Under a submarine's nose a sonar head looks out through a large opening. The starboard side of that opening needs a fairing that restores the hull's shape behind the sonar and stays out of its view. x counts from the nose's tip; y and z from the axis.

- Hull shape: half ellipsoid, 880 mm long, 520 mm radius.
- Opening: below z = −177, ahead of x = 388; a port fairing meets this one at y = 0.
- Sonar: 310 mm across, 280 mm high, its axis through (175, 0, −75) and leaning 15°, lower end aft. That point is the middle of its top. It is drawn out downward along that axis, once both halves of the nose's skin are off; each half comes off sideways with its fairing.
- View below z = −190: clear to 60° either side of ahead.
- It stays with the 4.8 mm aluminium skin.
- Flooded to 200 m; sun on deck.
- One a year.

This is a single piece with curves on every side and little load, so I print it in ASA, which bears sunlight. It is printed solid, because closed cells would be crushed at depth.

The outside follows the ellipsoid, and the glued edges stop 2 mm short of the opening for the adhesive. A scoop takes away everything in the sonar's view below z = −184. Its wall runs outward and aft, from beside the sonar to the rear edge of the opening, with a 55 mm round in its upper corner. Above it a shelf of 5 mm closes the top of the opening.

Round the sonar a cylinder of 318 mm is cut along the leaning axis. That leaves 4 mm all round, so the fairing comes off sideways with its half of the skin and doesn't touch the head. The head can't be drawn out past the fairing, which reaches under its rear half; the skin has to come off first. At the back this cut is carried straight through the last few millimetres, so no feather edge is left to break.

The adhesive is an elastic polyurethane. ASA grows about 0.07 mm per metre and kelvin more than aluminium, so 30 K of sun shifts the ends of the rear joint, 450 mm across, by about 0.5 mm. That would tear a layer of 0.2 mm, and the fairing could drop off; a layer of 2 mm gives way by a quarter of its thickness. The upper rear corner is square, like the opening's. A round of 11.8 mm there would leave a hole about 43 mm long and 17 mm high.

The model, in CadQuery:

```python
"""Starboard cheek."""

from math import cos, radians, sin
import cadquery as cq

HULL_R = 520
SEAM = 1.5
NOSE_L = 880  # from the nose's tip to its rim
SONAR_AT = (175, 0, -75)
SONAR_TILT = 15
SONAR_D = 310
SONAR_H = 280
CHIN_TOP, CHIN_R, CHIN_FRONT, CHIN_BACK = -177, 430, 100, 388  # the cheeks end short, to fit the printer
GLUE_GAP = 2  # elastic adhesive between a cheek and the window's edges; it bears their different growth in the sun

SONAR = cq.Plane(
    origin=SONAR_AT,
    xDir=(cos(radians(SONAR_TILT)), 0, sin(radians(SONAR_TILT))),
    normal=(-sin(radians(SONAR_TILT)), 0, cos(radians(SONAR_TILT))),
)


def chin_window():
    """The part of the sonar's window that a cheek fills."""
    length = CHIN_BACK - GLUE_GAP - CHIN_FRONT
    quarter = (
        cq.Workplane("XY")
        .box(length, HULL_R, HULL_R, centered=False)
        .translate((CHIN_FRONT, SEAM / 2, CHIN_TOP - GLUE_GAP - HULL_R))
    )
    return (
        cq.Workplane("YZ", origin=(CHIN_FRONT, 0, 0))
        .circle(CHIN_R)
        .extrude(length)
        .intersect(quarter)
    )


def nose_form():
    return (
        cq.Workplane("XY")
        .moveTo(NOSE_L, HULL_R)
        .ellipseArc(NOSE_L, HULL_R, 90, 180)
        .lineTo(NOSE_L, 0)
        .close()
        .revolve(360, (0, 0), (1, 0))
    )


def chin():
    """The scooped cheek beside the forward sonar; a piece of its own."""
    scoop = (
        cq.Workplane("XY", origin=(0, 0, CHIN_TOP - 7))
        .polyline([(-200, -50), (150, -50), (195, 125), (390, 420), (-200, 800)])
        .close()
        .extrude(-300)
        .faces(">Z")
        .edges(">X")
        .fillet(55)
    )

    sonar = (
        cq.Workplane(SONAR)
        .workplane(offset=-SONAR_H - 3)
        .circle(SONAR_D / 2 + 4)
        .extrude(SONAR_H + 3)
    )
    back = (
        sonar.copyWorkplane(cq.Workplane("YZ"))
        .section(CHIN_BACK - GLUE_GAP - 4)
        .faces()
        .val()
    )
    sonar = sonar.union(
        cq.Workplane(obj=cq.Solid.extrudeLinear(back, cq.Vector(5, 0, 0)))
    )  # leaves no feather edge at the back

    return chin_window().intersect(nose_form()).cut(scoop).cut(sonar)


result = chin()
```
